The closing mechanism of an indoor circuit breaker stands on a folded steel platform, which a floor closes into a box. This part stiffens the box under one side plate of the mechanism.

- Datum: the inner face of the front skirt, at the deck's underside, in the middle plane of the side plate above.
- The rear skirt's inner face is 130.5 mm behind the datum, and the floor is 48.2 mm below it.
- The deck bends into the front skirt with an inside radius of 10 mm, and into the rear skirt with 4.8 mm.
- The side plate is 4.76 mm thick.
- When the breaker is closed on a fault, the plate's foot presses down with an estimated 9 kN at 12.2 mm behind the datum. Its rear bolt pulls up with 9 kN at 109.2 mm.
- A bar under the deck begins 7.4 mm outboard of the middle plane.
- Two per breaker, 800 a year.

The two 9 kN forces form a couple, which the skirts must hold: 9 × 97/130.5 = 6.7 kN at each. A plate on edge, directly under the mechanism's plate, carries this with little metal.

I use 4.76 mm plate, as thick as the one above, over the full 48.2 mm between deck and floor. Bending is greatest at the rear bolt: 6,700 × 21.2/1,846 = 77 MPa, even if deck and floor gave no help. S235 yields at 235 MPa and welds readily to the platform.

The upper corners are clipped, by 12 mm in front and 7 mm behind, to clear the two bends. Square corners would foul them and hold the rib off the deck. The front clip leaves 36.2 mm of height at the skirt, where the shear is 6,700/(36.2 × 4.76) = 39 MPa.

The rib is a flat laser-cut blank, welded in and painted with the platform.

CAD program (build123d, mm):

```python
"""Middle rib. The origin lies 4.76 in front of the brief's datum and 4.76 above it, at the skirt's outer face and the deck's top; Y runs to the rear, Z up."""

import math
from build123d import *

PLATE_3 = 4.76
DECK_Z = 291
DECK_T = PLATE_3
DECK_FRONT = -372
DECK_BACK = -232
FLOOR_TOP = 238
RIB_T = PLATE_3
RIB_CLIPS = (12, 7)


def yz(x, at=(0, 0, 0)):
    return Plane((x - at[0], -at[1], -at[2]), x_dir=(0, 1, 0), z_dir=(1, 0, 0))


def outline(plane, points):
    """A closed outline; a point's third value is the radius of that corner."""
    if sum(a[0] * b[1] - a[1] * b[0] for a, b in zip(points, [*points[1:], points[0]])) < 0:
        points = points[::-1]
    corners = []
    for before, here, after in zip([points[-1], *points], points, [*points[1:], points[0]]):
        p = Vector(here[:2])
        if len(here) < 3 or not here[2]:
            corners.append([p])
            continue
        a, b = (Vector(before[:2]) - p).normalized(), (Vector(after[:2]) - p).normalized()
        half = math.acos(a.dot(b)) / 2
        leg = here[2] / math.tan(half)
        corners.append([p + a * leg, p + (a + b).normalized() * (here[2] / math.sin(half) - here[2]), p + b * leg])
    edges = []
    for here, after in zip(corners, [*corners[1:], corners[0]]):
        if len(here) == 3:
            edges.append(Edge.make_three_point_arc(*here))
        if (after[0] - here[-1]).length > 1e-6:
            edges.append(Edge.make_line(here[-1], after[0]))
    return plane * Face(Wire(edges))


back = DECK_BACK - DECK_T
bottom = FLOOR_TOP

front, top, (large, small) = DECK_FRONT + DECK_T, DECK_Z - DECK_T, RIB_CLIPS
with BuildPart() as rib:
    extrude(outline(yz(-RIB_T / 2, (0, DECK_FRONT, DECK_Z)), [(front, bottom), (back, bottom), (back, top - small), (back - small, top), (front + large, top),
                                                              (front, top - large)]), RIB_T)

result = rib.part
```
